- Where: on the sheet floor of a drone's tail bay, along the rim of the plastic cover that is lowered over it. One piece for each half, 600 a year.
- Datum: centre line, at the outer face of the cover's rear wall; y forward.
- Wall: along y = 0 to x = 122, then slanting to (179, 86). At the seal's height its inner face lies 2.3 mm inside this line; it leans inward by 3° toward the top. Over the middle, out to x = 104, it is stepped outward by 3 mm.
- Floor: its edge lies 4 mm inside the line. An upturned flange closes the middle out to x = 90. Beside it the floor has a bend relief, open below, 2 mm wide and reaching in to y = 6.3.
- At the other end an arm stub crosses, 33° off the cross axis. A sponge collar round its outer part stands 3.3 mm proud; the collar's face meets the wall at about (155, 50).
- Spray and rinse water must stay out.

The cover's leaning wall does the pressing. As it comes down it wedges against the seal's edge, so nothing has to press on the seal from above. The lean adds only the last 0.3 mm of squeeze, though: the cover's lower edge already overlaps the sponge by 1.2 mm when it arrives. Wet the sponge's edge with soapy water first, or the cover can drag it down into the gap. The outer edge is drawn 1.5 mm beyond the wall's inner face at half height, and soft closed-cell sponge takes that up.

The strip is 5 mm thick and 10 mm wide. About 7 mm of that is glued to the floor and 3 mm hangs over its edge, across the gap to the wall. Where the wall steps outward, the strip widens to 13 mm to follow it.

It starts at the flange, turns the corner with a 9 mm outer radius and ends at the stub. That end is cut at the stub's angle, with a 3.3 mm step for the collar, so sponge meets sponge.

Each end is drawn 1 mm into its neighbours: to x = 89 at the flange, and 1 mm past the faces of stub and collar. Ends that only touched would have no squeeze, and the first would stop right over the floor's bend relief: a strip cut or laid 0.5 mm short would leave a slit that lets water in. With the extra length, such a strip still presses by 0.5 mm, and its first end still reaches across the relief to the floor beyond.

It is a flat profile with no upper or lower face, so the same piece, turned over, fits the other half. One cutting outline serves both.

The model, in CadQuery:

```python
"""Tail rim seal for the right half, lying on z = 0. The brief's datum is at x = 0, y = -405 here."""

import math
import cadquery as cq

ARM_Z = 480  # centre line of beams, stubs and arms
BOX = 40
BEAM_X = 140
FRAME_LOW = ARM_Z - BOX / 2
REAR_Y, REAR_SWEEP = -318, -33  # root on the beam, angle off the cross axis
COVER_Z = 456
COVER_WALL = 2
COVER_DRAFT = 3
COVER_CORNER = 10
COVER_GAP = 2
GASKET_T = 5
RIM_SEAL_W, RIM_SQUEEZE = 10, 1.5  # sponge along each floor's edge, which the cover's drafted wall wedges in
STUB_SEAL_AT = 26.5
COLLAR_SQUEEZE = 1.3
END_SQUEEZE = 1  # of a floor seal's ends on flange, stub and collar, so that one cut a little short still seals
TAIL_END, TAIL_SIDE, TAIL_BACK = -405, 179, -249
TAIL_PLAN = [(122, TAIL_END), (TAIL_SIDE, -319), (TAIL_SIDE, -236), (128, -236), (100, TAIL_BACK)]
TAIL_PANEL = (104, 497, 511, 3)  # arched panel: half width, height at its sides and in its middle, step; raised instead of sunk, to leave the forming tool

RIM_INSET = COVER_WALL + (FRAME_LOW + GASKET_T / 2 - COVER_Z) * math.tan(math.radians(COVER_DRAFT)) - RIM_SQUEEZE
STUB_SEAL_W = BOX + 2 * (COVER_GAP + COLLAR_SQUEEZE)
TAIL_FLANGE = TAIL_PANEL[0] - 14


def inside_plan(inset):
    """The right half of the cover's rim, moved inward."""
    return (
        cq.Workplane("XY")
        .polyline([(0, TAIL_END)] + TAIL_PLAN + [(0, TAIL_BACK)])
        .close()
        .offset2D(-inset, "intersection")
        .extrude(GASKET_T)
    )


def make_tail_rim_seal():
    """Sponge on the right half of the tail's floor, from its end flange to the stub. Turned over, it fits the left half."""
    rim = (
        inside_plan(RIM_INSET)
        .edges("|Z")
        .edges(cq.selectors.NearestToPointSelector((*TAIL_PLAN[0], GASKET_T / 2)))
        .fillet(COVER_CORNER - RIM_INSET)
    )
    # under the panel's step
    panel = cq.Workplane("XY").box(
        TAIL_PANEL[0] + RIM_SQUEEZE,
        RIM_SEAL_W + TAIL_PANEL[3] - RIM_INSET,
        GASKET_T,
        centered=False,
    ).translate((0, TAIL_END - TAIL_PANEL[3] + RIM_INSET, 0))
    flange = cq.Workplane("XY").rect(2 * (TAIL_FLANGE - END_SQUEEZE), 1000).extrude(GASKET_T)
    # stub, and the wider collar around it
    root = cq.Workplane("XY", origin=(BEAM_X, REAR_Y, 0)).transformed(rotate=(0, 0, REAR_SWEEP))
    stub = root.center(100, 0).rect(200, BOX - 2 * END_SQUEEZE).extrude(GASKET_T)
    collar = root.center(STUB_SEAL_AT + 100, 0).rect(200, STUB_SEAL_W - 2 * END_SQUEEZE).extrude(GASKET_T)
    return (
        rim.union(panel)
        .cut(inside_plan(RIM_INSET + RIM_SEAL_W))
        .cut(flange)
        .cut(stub)
        .cut(collar)
        .solids("<Y")
    )


result = cq.Workplane(obj=make_tail_rim_seal().val())
```
